A robot gripper closes two fingers on a drinking cup. On each side, a pair of flat cranks turns the push of a central yoke into the finger's swing. This is one crank.

Datum: its pivot, with x toward the outside and z toward the cup.

- Pivot: a 4 mm pin, fixed in the crank.
- Finger joint: a 4 mm pin at x 32.1, z 45.9, also fixed in the crank.
- Yoke: a 3 mm pin at x -13, which moves in a straight line from z -3.2 to z +4.4 and drives the crank both ways.
- The crank moves in a gap 3.4 mm wide between the yoke and the gripper's body. Its far end lies beside the finger's carrier, which is as thick as the yoke.
- Load: up to 75 N from the yoke pin, and 4 N at the finger joint, square to the crank's plane.
- Above open drinks, wiped daily. 800 a year.

The yoke pin runs straight while the crank swings, so their distance changes: from 13 mm in the middle to √(13² + 4.4²) = 13.7 mm at the end of travel. The short arm therefore has a slot, 3.06 mm wide, in which the pin's centre can lie 12.5 to 14.1 mm from the pivot.

A 3 mm plate leaves 0.4 mm of play in the gap. The long arm is 10 mm wide and 56 mm between holes; the short one is 8 mm wide. 3 mm radii soften the corners where they meet.

At the end of travel the slot leans, and the yoke's 75 N press on its wall with 75 × 13.7 / 13 = 79 N. At the pivot hole, 79 N × 13.7 mm gives 1082 / 46.8 = 23 MPa in the plate's plane, and 4 N × 56 mm gives 224 / 9 = 25 MPa across it. Aluminium 6061-T6 bears several times that.

The outline is cut by laser. Holes and slot are machined in one set-up, because they set the fingers' alignment and the pins are pressed in. Anodising seals the surface.

CAD program (build123d, mm):

```python
"""Gripper crank. The origin is its pivot; x points to the outside, and y here is the brief's z, toward the cup."""

from math import cos, radians, sin
from build123d import *

CUT = Mode.SUBTRACT
CRANK_PIVOT = (20, 98)
LINK_L = 56
LINK_ANGLE = 35
LINK_T = 3
LINK_W = 10
YOKE_PIN_X = 7


def polar(radius, angle):
    return radius * cos(radians(angle)), radius * sin(radians(angle))


crank = True

tip, lever = polar(LINK_L, 90 - LINK_ANGLE), CRANK_PIVOT[0] - YOKE_PIN_X
with BuildPart() as plate:
    with BuildSketch() as sketch:
        SlotCenterPoint((tip[0] / 2, tip[1] / 2), tip, LINK_W)
        if crank:
            SlotCenterPoint((-lever / 2 - 0.5, 0), (-lever - 1, 0), 8)
            fillet(sketch.vertices().sort_by_distance((-3, 4))[0], 3)
            fillet(sketch.vertices().sort_by_distance((-3, -4))[0], 3)
            SlotCenterPoint((-lever - 0.3, 0), (-lever - 1.1, 0), 3.06, mode=CUT)
        with Locations((0, 0), tip):
            Circle(2, mode=CUT)
    extrude(amount=LINK_T)

result = plate.part
```
